The connector panel at the rear of the robot's base needs a seal against dust and splashing water.

The panel is a flat steel plate of 300 x 108 with corners of 8. It closes a window of 264 x 76, corners 12, in a cast wall that is left unmachined around it and painted. Six M5 screws hold it, at -141, 0 and 141 across and 46 above and below the centre. Each screw passes through a steel sleeve, 7 across and 2 long, which sets the distance between panel and wall.

The panel comes off for cable work and goes back on the same seal. Temperature 0 to 45 °C. Make 300 a year.

A painted cast face is uneven, and six screws cannot press a hard seal into its hollows. Soft closed-cell foam can follow it, and it does not soak up water. I die-cut it from 3 mm sheet: the sleeves stop the panel at 2 mm, so the foam is squeezed by a third, however hard the screws are driven. That also spares it for refitting.

The outline matches the panel and the opening matches the window, which leaves a band 18 wide at the ends and 16 along the top and bottom. Nothing hangs into the window to catch cables.

The six holes are 7, so the foam itself holds the sleeves in place while the panel is offered up. Along the top and bottom, each hole has 4.5 of foam on either side, so the seal runs unbroken past every screw.

The part in CadQuery (millimetres):

```python
"""Panel gasket."""

import cadquery as cq

GASKET_FREE = 3
LIMITER_D = 7
PANEL, PANEL_WINDOW = (300, 108, 8), (264, 76, 12)
PANEL_HOLES = [(u, v) for u in (-141, 0, 141) for v in (-46, 46)]


def oblong(w, h, r):
    return cq.Workplane("XY").rect(w, h).extrude(GASKET_FREE).edges("|Z").fillet(r)


result = (
    oblong(*PANEL)
    .cut(oblong(*PANEL_WINDOW))
    .cut(cq.Workplane("XY").pushPoints(PANEL_HOLES).circle(LIMITER_D / 2).extrude(GASKET_FREE))
)
```
